- Job: join a brace's knee plate to its footplate, and be the ankle's spring fore and aft.
- Datum: the knee axis for heights; x from the knee plate's outer face.
- Above: the knee plate's tang is 20 mm wide and ends 72 mm down, with M5 threads 40 and 66 mm down. Room for a lap on its outer face is 7 mm.
- Below: the footplate's upright is 27 mm wide, and its outer face is 37 mm further inward. It has four 4.1 mm holes, 268 and 284 mm down, 6.5 mm before and behind the middle. Its top is 260 mm down.
- Between them is a straight sloping tunnel, at least 15 mm wide in x and 20.6 mm fore and aft about the middle. The part goes in from below.
- It should bend 4 to 6° at 27 N m. Ordinary steps give 17 N m, 300,000 times a year.
- Must fit left and right. 60 a year.

A bar that is thin fore and aft but wide sideways gives the spring without a pivot. It is milled from 7075 along the grain, since fatigue decides here.

The waist is 14 mm wide, which fits the tunnel, and 8.5 mm thick. Over its 154 mm, 27 N m bends it by 4.7° and gives 160 MPa (27,000 / 168.6 mm³). An ordinary step gives about 100 MPa, against a fatigue strength near 160.

The holes weaken the bar, so they stay in the two laps, where it is wider. The upper lap is 20 mm wide and 7 mm thick, bonded and clamped to the tang by two screws. The lower is 25 mm wide and 4 mm thick, bonded and riveted outside the upright. Blends of 30 mm radius lead into the waist.

It is tumbled smooth and painted; anodising would shorten its fatigue life. The shape is symmetrical fore and aft, so one piece fits either leg.

The part in build123d (millimetres):

```python
"""Ankle leaf.

In the sizes x counts outward and z up from the knee axis, and the knee plate's outer face lies at x = -2.5.
The foot's own heights (UPRIGHT_H, FOOT_RIVETS) count from SHANK below that axis.
The solid stands in its own frame: the origin is the top of its inner edge, on that face and 32 mm below the knee axis,
and y runs up along the leaf, which leans 9.2 degrees when fitted.
"""

from math import atan2, cos, degrees, radians, tan
from build123d import *

SHANK = 340
KNEE_X = -5
FOOT_X = -78
RIVET_D = 4
CLOSE_M5 = 5.2
SECTOR_T = 5
TANG_W, TANG_END, TANG_SCREWS, TANG_OUT = 20, -72, [-40, -66], KNEE_X + SECTOR_T / 2
LEAF_HEAD_T = 7  # thickness of the upper lap, which the two screws clamp to the tang
FOOT_T = 2.5
FOOT_SIDE = 36
UPRIGHT_H = 80
FOOT_RIVETS = [(y, z) for y in (-6.5, 6.5) for z in (56, 72)]
LEAF_W, LEAF_T, LEAF_FOOT_T, LEAF_FOOT_W, LEAF_FOOT_L, LEAF_BLEND, LEAF_WINDOW = 14, 8.5, 4, 25, 30, 30, 11
LEAF_HEAD, LEAF_FOOT = (TANG_OUT, -32), (FOOT_X + FOOT_SIDE + FOOT_T, UPRIGHT_H - SHANK)  # the ends of its inner edge: x, z
LEAF_LEAN = degrees(atan2(LEAF_HEAD[0] - LEAF_FOOT[0], LEAF_HEAD[1] - LEAF_FOOT[1]))
LEAF_FLARES, LEAF_RAMP = (43, 57, 211, 229), 14  # from its top, where the waist begins and ends; the run from a lap to the full width


def rounded(corners):
    """A polygon through (u, v, radius) corners."""
    with BuildSketch() as outline:
        Polygon(*[c[:2] for c in corners], align=None)
        for u, v, r in corners:
            if r:
                fillet(outline.vertices().sort_by_distance((u, v, 0))[0], r)
    return outline.sketch


def bore(diameter, start, end):
    """A cylinder between two points, to add or cut."""
    way = Vector(end) - Vector(start)
    return Solid.make_cylinder(diameter / 2, way.length, Plane(start, z_dir=way))


LEAF = Pos(*LEAF_HEAD) * Rot(0, 0, -LEAF_LEAN)  # seen from the front
LEAF_INWARD = Vector(-1, 0).rotate(Axis.Z, LEAF_LEAN)


def on_leaf(x, z):
    """A place seen from the front, in the ankle leaf's own frame: x across it from its inner edge, y up along it from its top."""
    return tuple((LEAF.inverse() * Pos(x, z)).position)[:2]


def leaf_outline():
    """Seen from the front: the head laps the tang, and the foot laps the footplate's upright on the side away from the ankle."""
    (x0, top), (x1, lap), slope, wide = LEAF_HEAD, LEAF_FOOT, tan(radians(LEAF_LEAN)), LEAF_W / cos(radians(LEAF_LEAN))
    ramp, end = TANG_END - 3 - LEAF_RAMP, lap - LEAF_FOOT_L
    corners = [(x0, top, 1), (x0, TANG_END - 3, 8), (x0 - slope * (top - ramp), ramp, 8), (x1, lap, 0), (x1, end, 0),
               (x1 + LEAF_FOOT_T, end, 2), (x1 + LEAF_FOOT_T, lap - 1, 8), (x1 + wide + slope * LEAF_RAMP, lap + LEAF_RAMP, 8),
               (x0 + LEAF_HEAD_T, top - (wide - LEAF_HEAD_T) / slope, 0), (x0 + LEAF_HEAD_T, top, 1)]
    return rounded([(*on_leaf(x, z), r) for x, z, r in corners])


def leaf_edge():
    """Seen from the side: head, waist and foot."""
    end = on_leaf(LEAF_FOOT[0], LEAF_FOOT[1] - LEAF_FOOT_L)[1] - 1
    flares = zip(LEAF_FLARES, (TANG_W, LEAF_T, LEAF_T, LEAF_FOOT_W), (8, LEAF_BLEND, LEAF_BLEND, 8))
    edge = [(2, TANG_W / 2, 0), *[(-at, wide / 2, r) for at, wide, r in flares], (end, LEAF_FOOT_W / 2, 0)]
    return Plane.YZ * rounded(edge + [(y, -z, r) for y, z, r in edge[::-1]])


def leaf_holes():
    """Square to the laps, from their outer faces: x, y, z, diameter."""
    head = [(z, CLOSE_M5) for z in TANG_SCREWS] + [(sum(TANG_SCREWS) / 2, LEAF_WINDOW)]
    return ([(*on_leaf(TANG_OUT + LEAF_HEAD_T, z), 0, d) for z, d in head]
            + [(*on_leaf(LEAF_FOOT[0] + LEAF_FOOT_T, z - SHANK), y, RIVET_D + 0.1) for y, z in FOOT_RIVETS])


with BuildPart() as leaf:
    extrude(leaf_outline(), LEAF_FOOT_W, both=True)
    extrude(leaf_edge(), 2 * LEAF_W, both=True, mode=Mode.INTERSECT)
    for *at, d in leaf_holes():
        add(bore(d, at, Vector(*at) + LEAF_INWARD * LEAF_W), mode=Mode.SUBTRACT)

result = leaf.part
```
